The copper in a 400 V alternator's stator must be insulated from the iron of every slot.

Datum: the bottom of the slot, at one end of the core.
- Slot: 9.5 wide and 31 deep, with 2 mm radii at the bottom; the core is 200 long.
- A wedge 2 mm thick closes the mouth once the copper is in.
- Copper: eight conductors of 13.6 mm² in each slot.
- Beyond each end of the core the conductors run straight for 15 before they turn aside.
- Between copper and core: at least 5.5 through air and 6.3 along surfaces.
- Class H, 180 °C; soaked in resin after winding.
- 48 slots a machine, 14,400 liners a year.

The liner is a trough of 0.5 mm aramid paper, which bears class H heat and takes up the resin. It is cut from the roll and creased hot over a form.

Outside it is 9.5 wide with 2 mm radii, so it lies against the slot all round and lets heat through to the iron. Inside, 8.5 × 27.5 remain under the folds; the copper, 8 × 13.6 = 109 mm², fills 47% of that.

The legs are 29 high, and each goes on for 8 mm, folded in over the copper under the wedge, one over the other. Legs that only butt against the wedge leave copper and iron 0.5 mm apart through this seam, against the 6.3 required, and soaking in resin does not surely fill it. Between the folds the way from copper to iron is 8 mm. The folds stand open while the copper goes in, and are closed before the wedge. Their two layers take 1 mm of the height, so the winding's designer is asked to keep the copper in each slot to 27.5 high, not 28.5.

Its length is 216, so that 8 mm stand out at each end of the core. Along the surface, from iron to copper, that makes 8 + 0.5 = 8.5 mm, against the 6.3 required. The way through the air bends round the same edge and is no shorter, against 5.5. The cuffs end well before the conductors turn aside at 15, so the bend does not tear them.

Nothing centres the paper in the core, and the 8.5 mm allow for 2 mm of scatter. A liner 212 long makes 6.5 along the surface and leaves only 0.2: if it sits 0.5 off, one end has 6.0 and misses the 6.3.

CAD program (FreeCAD, mm):

```python
"""Slot liner. A trough of aramid paper that stands out of the core at both ends, drawn with its legs folded in over the copper; origin at the slot's bottom."""

import FreeCAD as App
import Part
from FreeCAD import Vector

CORE_L = 200
SLOT_W = 9.5
SLOT_D = 31
SLOT_R = 2
LINER_T, LINER_CUFF, WEDGE_T = 0.5, 8, 2
FOLD_W, FOLD_GAP = 8, 0.05  # the gap keeps the two folds apart in the model; in the slot they touch

half, leg = SLOT_W / 2, WEDGE_T - SLOT_D
length = CORE_L + 2 * LINER_CUFF


def slot_block(inset):
    """A block that fills the slot up to the wedge, set in from its walls, with the two corners at the bottom rounded."""
    block = Part.makeBox(-leg - inset, SLOT_W - 2 * inset, length, Vector(leg, inset - half, -LINER_CUFF))
    corners = [e for e in block.Edges if e.Length > length - 1e-6 and abs(e.CenterOfMass.x + inset) < 1e-6]
    return block.makeFillet(SLOT_R - inset, corners)


def fold(side, depth):
    """The end of one leg, folded in over the copper; depth is how far it lies under the wedge."""
    return Part.makeBox(LINER_T, FOLD_W, length, Vector(leg + depth, half - FOLD_W if side > 0 else -half, -LINER_CUFF))


lower = LINER_T + FOLD_GAP  # how far the lower fold lies under the wedge
trough = slot_block(0).cut(slot_block(LINER_T))
trough = trough.cut(Part.makeBox(lower, half, length, Vector(leg, -half, -LINER_CUFF)))  # the lower fold's leg is shorter by that
liner = trough.fuse(fold(1, 0)).fuse(fold(-1, lower)).removeSplitter()

result = liner
Part.show(result)
```
